- Needed: 15,000 a year, to hold a drone's camera and set its angle by hand.
- Datum: the pivot axis along x, camera level and looking along +y.
- Cameras are 14 mm wide. One type has two M2 holes a side, at y = 7.6, z = 5.7 and −10.3. The other has one a side, at y = 7.6, z = −2.3, and reaches 3.5 mm behind it.
- The two-hole type's M2 screws are supplied fitted and must not fall out before the camera is mounted.
- Carrier lugs have inner faces at x = ±10.5. An M1.6 screw enters through each, reaches 3.1 mm past the face and clamps with 35 N; friction holds the angle.
- Travel: level to 38° up. Stops on the carrier: its underside at z = 0.6, behind the pivot, and posts at x = ±7 to ±9 with front faces at y = −2.65, z = 2.5 to 4.9.
- The camera end passes a 17.8 mm gap in the carrier and, just below it, 17.3 mm between two soft damper balls, screw heads of 0.3 mm included.
- Camera 3.5 g, up to 10 g acceleration.

I join two thin cheeks with a bar behind the camera, all in one PC moulding. The cheeks are 1.15 mm thick. With the screw heads that makes 16.9 mm, which passes the 17.8 mm gap, and the 17.3 mm between the damper balls with 0.2 mm a side.

The bar is 2.4 mm thick and its front lies at y = 3.7, 0.4 mm behind the smaller camera. The 3 mm knobs at its ends stay 0.1 mm behind it.

Hubs of 4.6 mm run out to 0.02 mm from each lug. Each holds a 3 mm brass insert, since a thread in plastic would not keep the 35 N clamp for long.

The M2 screws sit in slots 1.8 mm wide, whose flats their threads bite. A standard M2 thread measures 1.886 to 1.981 mm outside, so in a 1.9 mm slot the thinnest screws would have 0.014 mm of play and slip out. At 1.8 mm every thread bites at least 0.04 mm a side. A round hole midway serves the single-screw camera.

Each cheek has a tail that meets the carrier's underside at level, and a straight rear edge that stands upright against the post at 38°.

Cavity and core meet at the bar, and the space between the cheeks opens 0.6° both ways. One slide a side forms hub and holes.

CAD program (CadQuery, mm):

```python
"""Camera cradle. Two cheeks and their bar. The origin is on the pivot, and the camera looks along y."""

import math
import cadquery as cq

PIN_DRAFT = 0.6
FAR = 80  # past the end of any piece
SIDES = (1, -1)
LEAD_IN = 0.3
LUG_X = 10.5
PIVOT_INSERT_HOLE = 2.52
CAMERA_W = 14
CASE_PITCH, CAMERA_AT = 16, (7.6, -2.3)  # a 14 wide camera case has two M2 holes a side
CASE_SCREWS = [(CAMERA_AT[0], CAMERA_AT[1] + way * CASE_PITCH / 2) for way in SIDES]
CASE_SLOT = (2.4, 1.8)  # the screw's crests bite into its two flats, so that it stays in the cheek; the thinnest M2 is 1.886 outside
NANO_HOLE = 2.1  # midway: the seat of a standard 14 x 14 nano camera, one M2 a side and up to 3.5 from its back
CHEEK_T, CHEEK_LEG_W, HUB_D, HUB_PLAY = 1.15, 4.2, 4.6, 0.02
CHEEK_WEB = [(6.9, 7.4), (1, 5.5), (-2.05, 1.6), (-0.4, -2.2), (2.8, -2.2), (5.6, -4.2), (6.6, -7)]
STOP_TAIL = [(0, 0), (-2.5, 0.58), (-4.8, 0.58), (-4.8, -0.8), (-2.4, -2.8), (0, -2.3)]  # meets the carrier's underside
BAR_AT, BAR_D, KNOB_D, KNOB_H = (2.5, 3.4), 2.4, 3, 1.3  # a bar between two knobs joins the cheeks behind the camera


def whole(half):
    """An outline from its right half."""
    return [*half, *[(-x, y) for x, y in reversed(half)]]


def camera_room():
    """All that lies between the cheeks, which open a little from their bar to the front and to the rear."""
    flare = FAR * math.tan(math.radians(PIN_DRAFT))
    half = [(CAMERA_W / 2 + flare, BAR_AT[0] - FAR), (CAMERA_W / 2, BAR_AT[0]), (CAMERA_W / 2 + flare, BAR_AT[0] + FAR)]
    return cq.Workplane("XY").polyline(whole(half)).close().extrude(FAR, both=True)


outer, hub_end = CAMERA_W / 2 + CHEEK_T, LUG_X - HUB_PLAY
cradle = (
    cq.Workplane("YZ")
    .moveTo(*CAMERA_AT).slot2D(CASE_PITCH + CHEEK_LEG_W, CHEEK_LEG_W, 90).extrude(outer)
    .polyline([*CHEEK_WEB, CASE_SCREWS[0]]).close().extrude(outer)
    .polyline(STOP_TAIL).close().extrude(outer)
    .moveTo(0, 0).circle(HUB_D / 2 + 0.1).extrude(outer)
    .pushPoints(CASE_SCREWS).slot2D(*CASE_SLOT, 90).cutBlind(outer)
    .moveTo(*CAMERA_AT).circle(NANO_HOLE / 2).cutBlind(outer)
    .cut(camera_room())
)

# Hub, with the hole for its insert
hub = (
    cq.Workplane("YZ", origin=(outer, 0, 0))
    .circle(HUB_D / 2)
    .extrude(hub_end - outer)
    .faces(">X").edges().chamfer(LEAD_IN)
)
insert_hole = (
    cq.Workplane(cq.Plane(origin=(hub_end, 0, 0), xDir=(0, 1, 0), normal=(-1, 0, 0)))
    .circle(PIVOT_INSERT_HOLE / 2 + 0.02)
    .extrude(hub_end, taper=PIN_DRAFT)
)
cradle = cradle.union(hub).cut(insert_hole)

# Bar and knob
for start, diameter in ((0, BAR_D), (CAMERA_W / 2 - KNOB_H, KNOB_D)):
    cradle = cradle.union(
        cq.Workplane("YZ", origin=(start, 0, 0)).moveTo(*BAR_AT).circle(diameter / 2).extrude(outer - start)
    )

result = cradle.mirror("YZ", union=True)
```
